- Carries and insulates the four contact jaws of a 240 V, 125 A meter socket. The joints run warm all day.
- Datum: the centre of the front face of an earthed steel bridge, 24 mm wide and 62 mm tall, with an M4 thread at that centre.
- Jaw screws: 36.5 mm either side, 38 mm above and below.
- Under each jaw lies a flat terminal, about 15 mm wide, whose rear face is 11 mm in front of the datum.
- Each jaw screw runs in a steel bush, 9 mm across and 4.25 mm long, with a 13 mm head at the rear. The bush must clamp against the terminal, never squeeze the block.
- Load conductors run rearward from 52 mm below the datum.
- Loads: 250 N as the meter goes in, 190 N as it comes out, and 5.6 N·m on a terminal.
- Yearly need: 20,000.

Warm joints and steady load favour a phenolic, which doesn't soften as a thermoplastic does. It is compression moulded, with 1° of draft and a rear cored out to keep the walls thin.

The deck under the terminals is 4 mm thick. The 4.25 mm bushes therefore close on metal, and the block keeps 0.25 mm of float.

A channel 24.4 mm wide and 5 mm deep fits over the bridge, so one M4 screw is enough: the channel stops rotation, and the screw sees 190 N / 8.8 mm² = 22 MPa from the meter's pull. Spines 4.5 mm thick line the channel and stiffen the deck against the push. The earthed screw head sits in a well 19 mm deep.

Walls beside each terminal rise 8 mm above the deck, about 15.5 mm apart. They take the tightening torque: 5.6 N·m over 20 mm is 280 N.

Without the ribs and other projections round its edge, the block is 94 x 100 mm at the rear, which leaves 2 mm to the load conductors that run rearward.

CAD program (CadQuery, mm):

```python
"""Block. The origin is the centre of its rear face, 5 mm behind the datum; y points up and z to the front."""

import cadquery as cq

CLEAR = {4: 4.5, 5: 5.5}
CORNER = 1.5
JAW_X = 73 / 2
JAW_Y = 76 / 2
JAW_W = 15
DECK = 16
DECK_T = 4
BLOCK_WALL = 3.5
DRAFT = 1
BLOCK_W, BLOCK_L, RIB_OUT, RIB_TOP = 94, 100, 2.5, 24
RIB_T, RIB_L, RIB_FIRST, RIB_PITCH, RIBS = 2.4, 19, 9, 4.4, 5
EAR, EAR_Y, EAR_PITCH = (6, 7), 37.5, 16
CHEEK = (5, 20)
PLINTH, PLINTH_TOP, PLINTH_R, WELL_D, WELL_FLOOR = (51, 48), 29, 4, 29, 10
WELL_STEP = 2.5
POCKET_W, POCKET_WALL, POCKET_OUT = 23, 4.5, 2.5
SPARE_HOLE, SPARE_SEAT, SPARE_SEAT_H = 4.5, 9, 1.5
BRIDGE_W = 24
KEY_DEEP = 5
LEDGE = 3
PLAY = 0.2
BUSH_D = 9
SIDES = (-1, 1)


def pads(places, width, length, radius, height):
    """Drafted pads with rounded corners, one at each of the places."""
    outline = cq.Sketch().rect(width, length).vertices().fillet(radius)
    pad = cq.Workplane().placeSketch(outline).extrude(height, taper=DRAFT).solids().val()
    return places.eachpoint(lambda loc: pad.moved(loc))


edge, key = BLOCK_W / 2 + RIB_OUT, BRIDGE_W / 2 + PLAY
rib_ys = [s * (RIB_FIRST + i * RIB_PITCH) for s in SIDES for i in range(RIBS)]
spares = [(s * JAW_X, 0) for s in SIDES] + [(0, s * JAW_Y) for s in SIDES]
ground = cq.Workplane("XY")
deck = cq.Workplane("XY", origin=(0, 0, DECK))

outline = (
    cq.Sketch()
    .rect(BLOCK_W, BLOCK_L)
    .vertices()
    .fillet(CORNER + 1)
    .reset()
    .push([(0, BLOCK_L / 2)])
    .rect(POCKET_W + 2 * POCKET_WALL, 2 * POCKET_OUT)
    .clean()
)
block = cq.Workplane("XY").placeSketch(outline).extrude(DECK, taper=DRAFT)
block = block.edges(">Z").fillet(CORNER)

# creepage ribs
ribs = ground.pushPoints([(s * (edge - RIB_L / 2), y) for s in SIDES for y in rib_ys])
block = block.union(pads(ribs, RIB_L, RIB_T, 1, RIB_TOP))
block = block.edges(">Z").fillet(0.5)

# ears and cheeks take the torque of the lug screws
ear_x = JAW_X + (JAW_W + EAR[0]) / 2
ears = ground.pushPoints(
    [(s * ear_x, t * EAR_Y + u * EAR_PITCH / 2) for s in SIDES for t in SIDES for u in SIDES]
)
block = block.union(pads(ears, *EAR, 1, RIB_TOP))

# walls of the spare pockets, and the cheeks
walls = deck.rarray(POCKET_W + POCKET_WALL, 1, 2, 1)
block = block.union(pads(walls, POCKET_WALL, BLOCK_L - 3 * CORNER, 1, RIB_TOP - DECK))
cheeks = deck.rarray(2 * JAW_X - JAW_W - CHEEK[0] - 2 * PLAY, 2 * EAR_Y, 2, 2)
block = block.union(pads(cheeks, *CHEEK, 1, RIB_TOP - DECK))

block = block.union(pads(deck, *PLINTH, PLINTH_R, PLINTH_TOP - DECK))
for r, deep in ((WELL_D / 2, WELL_STEP), (WELL_D / 2 - WELL_STEP, PLINTH_TOP - WELL_FLOOR)):
    well = cq.Workplane("XY", origin=(0, 0, PLINTH_TOP)).circle(r).extrude(-deep, taper=2 * DRAFT)
    block = block.cut(well)
block = block.edges(">Z").fillet(CORNER)

# cored out beside two spines
spine_in, spine_out = key - LEDGE, key + POCKET_WALL
well_y = WELL_D / 2 + LEDGE
for (w, l), top in (((BLOCK_W, BLOCK_L), DECK), (PLINTH, PLINTH_TOP)):
    x, y = w / 2 - BLOCK_WALL, l / 2 - BLOCK_WALL
    cores = (
        cq.Workplane("XY")
        .pushPoints([(s * (spine_out + x) / 2, 0) for s in SIDES])
        .rect(x - spine_out, 2 * y)
        .pushPoints([(0, s * (well_y + y) / 2) for s in SIDES])
        .rect(2 * spine_in, y - well_y)
        .extrude(top - DECK_T, taper=DRAFT)
    )
    block = block.cut(cores)

# the channel keys the block on the bridge
block = block.cut(cq.Workplane("XY").rect(2 * key, 2 * BLOCK_L).extrude(KEY_DEEP, taper=DRAFT))

block = (
    block.pushPoints([(0, 0)])
    .circle(CLEAR[4] / 2)
    .rarray(2 * JAW_X, 2 * JAW_Y, 2, 2)
    .circle(BUSH_D / 2 + PLAY)
    .cutThruAll()
)
block = block.copyWorkplane(deck).pushPoints(spares).cboreHole(SPARE_HOLE, SPARE_SEAT, SPARE_SEAT_H)

result = block
```
